A monitor's base swivels 45 degrees each way on this part, which stays still on the desk. Measured from the swivel axis and the desk, the base's underside is a flat 346 x 270 mm plate at 4.5 mm, with a 102 x 46 mm recess centred 57 mm behind the axis and a round one on it, 22 mm wide at its roof, 2 mm deep. Bought rubber feet (12 mm across, 2 mm thick) go below the part; acetal pads (16 mm across, 1 mm thick, with 4.9 mm pegs 1.3 mm long) go on top. A screw fixed in the base has an 8 mm shoulder on the axis and a 13 mm head from 2.3 to 3.8 mm up. The base's 8 mm stop lug sits 40 mm to one side, its tip 2.7 mm up. With the base straight, four screws with 9.5 mm heads, 57 mm behind the axis at 11 and 33 mm either side, are driven from below. The load is 125 N, all at one edge when the screen is pulled; 60,000 a year.

Feet and pads take 3 of the 4.5 mm, which leaves 1.5 mm for a disc. I press it from galvanised steel. To resist rocking, the pads should sit as far out as the base allows: on a 125 mm radius their edges reach 133 mm, just inside the plate's 135 mm, and they never cross the recess. Twelve pads alternate with twelve feet, so each load has a foot close by, and a 268 mm disc covers both rings. The centre is embossed 2 mm upward, which puts its underside 0.2 mm above the screw's head; the 8.2 mm hole runs on the shoulder. A curved slot, 8.6 mm wide, stops the lug at 45 degrees each way. Four 11 mm holes let the screw heads and the key through.

The part in FreeCAD (millimetres):

```python
"""Turntable. Origin on the swivel axis at the disc's underside, 2 mm above the desk; y points to the front."""

from math import cos, radians, sin
import FreeCAD as App
import Part
from FreeCAD import Vector

FOOT_XS = (-33, -11, 11, 33)
SEAT_Y = -57
TABLE_D = 268
TABLE_T = 1.5
PAD_R = 125
PADS = 12
SWIVEL = 45
SWIVEL_R = 40
LUG_D = 8
SHOULDER = (8, 2.7)
HUB_DS = (16, 22)
HUB_H = 2
ACCESS_D = 11
FOOT_SCREWS = [(x, SEAT_Y) for x in FOOT_XS]


def polar(r, angle):
    return Vector(r * cos(radians(angle)), r * sin(radians(angle)), 0)


track_end = SWIVEL - 0.4
track_inner = SWIVEL_R - (LUG_D + 0.6) / 2
track_outer = SWIVEL_R + (LUG_D + 0.6) / 2
track_tip = polar(SWIVEL_R, track_end) + polar((LUG_D + 0.6) / 2, track_end + 90)

track_arcs = [
    Part.Arc(polar(track_inner, -track_end), Vector(track_inner, 0, 0), polar(track_inner, track_end)),
    Part.Arc(polar(track_inner, track_end), track_tip, polar(track_outer, track_end)),
    Part.Arc(polar(track_outer, track_end), Vector(track_outer, 0, 0), polar(track_outer, -track_end)),
    Part.Arc(polar(track_outer, -track_end), Vector(track_tip.x, -track_tip.y, 0), polar(track_inner, -track_end)),
]
track = Part.Face(Part.Wire([arc.toShape() for arc in track_arcs])).extrude(Vector(0, 0, TABLE_T))

cutouts = [track]
for i in range(PADS):
    cutouts.append(Part.makeCylinder(5 / 2, TABLE_T, polar(PAD_R, 180 / PADS + i * 360 / PADS)))
for x, y in FOOT_SCREWS:
    # the buyer joins base and column through these
    cutouts.append(Part.makeCylinder(ACCESS_D / 2, TABLE_T, Vector(x, y, 0)))
table = Part.makeCylinder(TABLE_D / 2, TABLE_T).cut(cutouts)

# Round boss with a flat top, pressed up from the sheet
hub = Part.makeCone(HUB_DS[0] / 2 + HUB_H, HUB_DS[0] / 2, HUB_H)
bore = Part.makeCylinder((SHOULDER[0] + 0.2) / 2, TABLE_T + HUB_H)
table = table.fuse(hub.translated(Vector(0, 0, TABLE_T))).cut(hub).cut(bore).removeSplitter()

result = table
Part.show(result)
```
